This rib closes the inboard end of a drone's wing, 136 mm from the centreline. Two per aircraft, 120 a year. Datum: leading edge at the centreline, x aft, z up.

- **Section:** NACA four-digit form, chord 359 from x 2, 13% thick, 8% camber at half chord, inside 0.5 mm skins. A tube fills the nose to 9 mm behind the leading edge.
- **Main sleeve:** 32 mm diameter at x 100, z 20.5.
- **Rear tube:** 22 mm at x 222, z 26. A 4 x 30 mm pin crosses it along x and must set its angle.
- **Plug:** 40 x 16 mm at x 160, z 26.
- **Spar web:** 4 mm thick at x 254, slotted from below up to z 18.

The rear tube pushes up or down with 1.2 kN. A 2.5 mm metal plate on the outboard face, round both tubes, shares that. Damp, -20 to 45 °C.

The rib must hold the skins to shape and line up two tubes, a plug and the spar web. All of that is one flat outline, so it is laser-cut from 4 mm plywood and sealed.

Bores are 0.2 mm over the tubes, for adhesive. About 4 mm of wood stays under the main bore and 9 mm above it.

A slot of 31 x 4.1 mm across the rear bore takes the pin. It fixes the tube's angle, and being level it leaves the wood above and below the tube whole. If the wood alone took 1.2 kN, the pressure would be 1,200 / (22 x 4) = 14 MPa; the metal plate relieves it.

The spar web drops into a 4.2 mm slot, open at the top from z 18. One window ahead of the sleeve saves weight and keeps a 6 mm flange along each skin.

The part in CadQuery (millimetres):

```python
"""Root rib. A slot takes the rear tube's cross pin, and so turns its lock hole upright."""

import math
import cadquery as cq

GLUE = 0.15  # bond line
SEAM = 0.09  # each half of a shell stands so far off its parting plane
PLAY = 0.3  # across a socket that something is bonded in
SNUG = 0.2
PLY = 4
ROOT_PLUG = (40, 16, 42)
INNER_SKIN = 0.5
WING_PLAN = (372, 0.017, -0.076, 0.13, 0.08, 0.01, INNER_SKIN)  # a high-lift section with one nose radius; it stalls near 18.4 m/s at 35 kg, and 16.5 unloaded
RIB_NOSE, RIB_FLANGE = 12, 6  # a rib begins so far behind the leading edge, and its windows leave so much
MAIN_SPAR = (100, 20.5)
REAR_SPAR = (222, 26)
REAR_TUBE = (22, 1.5)
WING_SLEEVE, REAR_TUBE_PIN = (32, 0.8), 30  # the joiner's guide in an inner wing
SPAR_WEBS = {"inner": (254, 18), "outer": (118, 20)}  # x, and the height at which web and ribs are halved into each other
ROOT_RIB_Y = 136
CABLE_X = 160
CABLE_Z = 26
PIN_D = 4


def steps(first, last, count):
    return [first + (last - first) * k / (count - 1) for k in range(count)]


def foil_at(plan, y):
    chord, lead, trail, thick, camber, blunt, skin = plan
    chord += (trail - lead) * y
    return lead * y, chord, thick * chord, camber * chord, skin, blunt * y


def foil_height(foil, x, up):
    """A NACA four-digit section, cambered most at half its chord, with a blunt trailing edge: the upper (1) or lower (-1) face at x."""
    lead, chord, thick, camber, edge, blunt = foil
    s = min(max((x - lead) / chord, 0), 1)
    half = 5 * thick * (0.2969 * math.sqrt(s) - 0.126 * s - 0.3516 * s**2 + 0.2843 * s**3 - 0.1036 * s**4) + edge * s + blunt * math.sqrt(s) * (1 - s) ** 14
    return camber * 4 * s * (1 - s) + up * half


def skin_z(plan, x, y, up, inset=0):
    """Height of a panel's skin over a point of its plan."""
    foil = foil_at(plan, y)
    slope = foil_height(foil, x + 0.5, up) - foil_height(foil, x - 0.5, up)
    return foil_height(foil, x, up) + up * (SEAM - inset * math.hypot(1, slope))


def rib_outline(plan, y, first, last, thick=PLY, count=13, inset=GLUE):
    """What fits between a panel's skins, for an upright plate at that place."""
    sides = []
    for up in (-1, 1):
        along = [first + (last - first) * s**1.5 for s in steps(0, 1, count)]
        heights = [up * min(up * skin_z(plan, u, y + d, up, plan[-1] + inset) for d in (-thick / 2, thick / 2)) for u in along]
        sides.append(list(zip(along, heights)))
    lower, upper = sides
    return (
        cq.Workplane("XY")
        .moveTo(*lower[0])
        .spline(lower[1:], includeCurrent=True)
        .lineTo(*upper[-1])
        .spline(upper[-2::-1], includeCurrent=True)
        .close()
    )


def chord_rib(plan, y, thick=PLY):
    lead, chord = foil_at(plan, y)[:2]
    return rib_outline(plan, y, lead + RIB_NOSE, lead + chord - 22, thick).extrude(thick / 2, both=True)


def rib_window(plan, y, first, last):
    """Leaves a flange along each skin."""
    return (
        rib_outline(plan, y, first, last, count=4, inset=RIB_FLANGE)
        .extrude(2 * PLY)
        .edges("|Z")
        .fillet(5)
        .translate((0, 0, -PLY))
    )


def plug_hole(plug, x, z):
    return (
        cq.Workplane("XY", origin=(x, z, 0))
        .rect(plug[0] + PLAY, plug[1] + PLAY)
        .extrude(PLY, both=True)
        .edges("|Z")
        .fillet(2.1)
    )


def bore(point, d):
    return cq.Workplane("XY").moveTo(*point).circle(d / 2).extrude(PLY, both=True)


def halving(panel):
    """A rib's slot for the spar web, open at the top."""
    x, z = SPAR_WEBS[panel]
    return cq.Workplane("XY").moveTo(x, z + 30).rect(PLY + SNUG, 60).extrude(PLY, both=True)


pin_slot = cq.Workplane("XY").moveTo(*REAR_SPAR).rect(REAR_TUBE_PIN + 1, PIN_D + 0.1).extrude(PLY, both=True)

rib = (
    chord_rib(WING_PLAN, ROOT_RIB_Y)
    .cut(bore(MAIN_SPAR, WING_SLEEVE[0] + SNUG))
    .cut(bore(REAR_SPAR, REAR_TUBE[0] + SNUG))
    .cut(pin_slot)
    .cut(plug_hole(ROOT_PLUG, CABLE_X, CABLE_Z))
    .cut(rib_window(WING_PLAN, ROOT_RIB_Y, 34, 68))
    .cut(halving("inner"))
)

result = rib
```
